Each of a robot's four stub axles needs a housing on the body's side wall, 80 a year in all. Along the axle, from the wall's outer face: two 20 x 42 x 12 bearings are centred at 0 and 44 mm, the wheel at 90, and a 30 mm wheel hub nose to be sealed runs from 52 to 63, where the hub widens; the chain wheel starts 16 inside. The 3 mm wall has a slot for a 50 mm diameter and four 6.6 mm wide slots for M6 screws at ±20 lengthwise and ±30 upward, all letting the axle slide 1 mm one way and 7 the other to tension its chain. The wheel brings up to 600 N, in turns with 420 N sideways at the tyre's 150 mm radius, and the chain 1,780 N at 41 mm inside. Hose water and litter must stay out.

The housing must align two bearings and a seal, and seal a wall full of slots. I turn it from 6061-T6. One straight 42 mm bore runs out from a lip at the inner end, so both bearings and a 30 x 42 x 7 seal sit in seats cut in one chucking. A circlip groove holds the outer bearing.

The 98 mm flange has a step at 90 mm diameter for a 2 mm O-ring, squeezed to 1.5. At either end of the slide, the farthest slot edge lies √(28² + 30²) + 3.3 = 44.3 mm from the axis, inside the ring's 45. The flange's four screw holes lie inside the ring too, so each M6 head needs a bonded seal, 6.7 x 11 x 1, under it.

The body is 50 mm across, which leaves 4 mm of wall and 2.75 at the groove. Chain and wheel together bend it with about 110 N m at the flange, or 18 MPa.

The model, in OpenSCAD:

```openscad
// Bearing housing. z runs outward along the axle from the robot's middle plane, so the wall's outer face lies at z = 193; x is lengthwise, y up.

$fn = 180;
eps = 0.01;

CLEAR_6 = 6.6;  // clearance hole
SHELL = 3;
TUB_Y = 190;
WALL_Y = TUB_Y + SHELL;
BEARING_OD = 42;
BEARING_W = 12;
BEARINGS_Y = [187, 231];
HOUSING_Y = [184, 254];
HOUSING_FLANGE = [98, 9];
HOUSING_BOLT = [20, 30];
HOUSING_SPIGOT = 50;
HOUSING_D = 50;
O_RING_D = 90;
O_RING_SET = 1.5;
CLIP_SLOT = 1.85;
CLIP_GROOVE = 44.5;
END_PLAY = 0.2;

HOUSING_BOLTS = [for (i = [-1, 1], k = [-1, 1]) [i * HOUSING_BOLT[0], k * HOUSING_BOLT[1]]];
CLIP_Y = BEARINGS_Y[1] + BEARING_W;
GROOVE_Y = CLIP_Y + END_PLAY;
HOUSING_OUT = [
    [HOUSING_SPIGOT - 2, HOUSING_Y[0]],
    [HOUSING_SPIGOT, HOUSING_Y[0] + 1],
    [HOUSING_SPIGOT, WALL_Y],
    [O_RING_D, WALL_Y],
    [O_RING_D, WALL_Y + O_RING_SET],
    [HOUSING_FLANGE[0], WALL_Y + O_RING_SET],
    [HOUSING_FLANGE[0], WALL_Y + HOUSING_FLANGE[1] - 1],
    [HOUSING_FLANGE[0] - 2, WALL_Y + HOUSING_FLANGE[1]],
    [HOUSING_D, WALL_Y + HOUSING_FLANGE[1]],
    [HOUSING_D, HOUSING_Y[1] - 1],
    [HOUSING_D - 2, HOUSING_Y[1]]
];
HOUSING_IN = [
    [BEARING_OD + 1, HOUSING_Y[1]],
    [BEARING_OD, HOUSING_Y[1] - 0.5],
    [BEARING_OD, BEARINGS_Y[0]],
    [37, BEARINGS_Y[0]],
    [37, HOUSING_Y[0]]
];

// Half the section of a turned piece, from [diameter, z] corners.
module lathe_section(profile) {
    polygon([for (c = profile) [c[0] / 2, c[1]]]);
}

module post(d, z0, z1, places = [[0, 0]]) {
    for (p = places)
        translate([p[0], p[1], z0])
            cylinder(d = d, h = z1 - z0);
}

difference() {
    rotate_extrude()
        lathe_section(concat(HOUSING_OUT, HOUSING_IN));
    post(CLIP_GROOVE, GROOVE_Y, GROOVE_Y + CLIP_SLOT);
    post(CLEAR_6, WALL_Y - eps, WALL_Y + HOUSING_FLANGE[1] + eps, HOUSING_BOLTS);
}
```
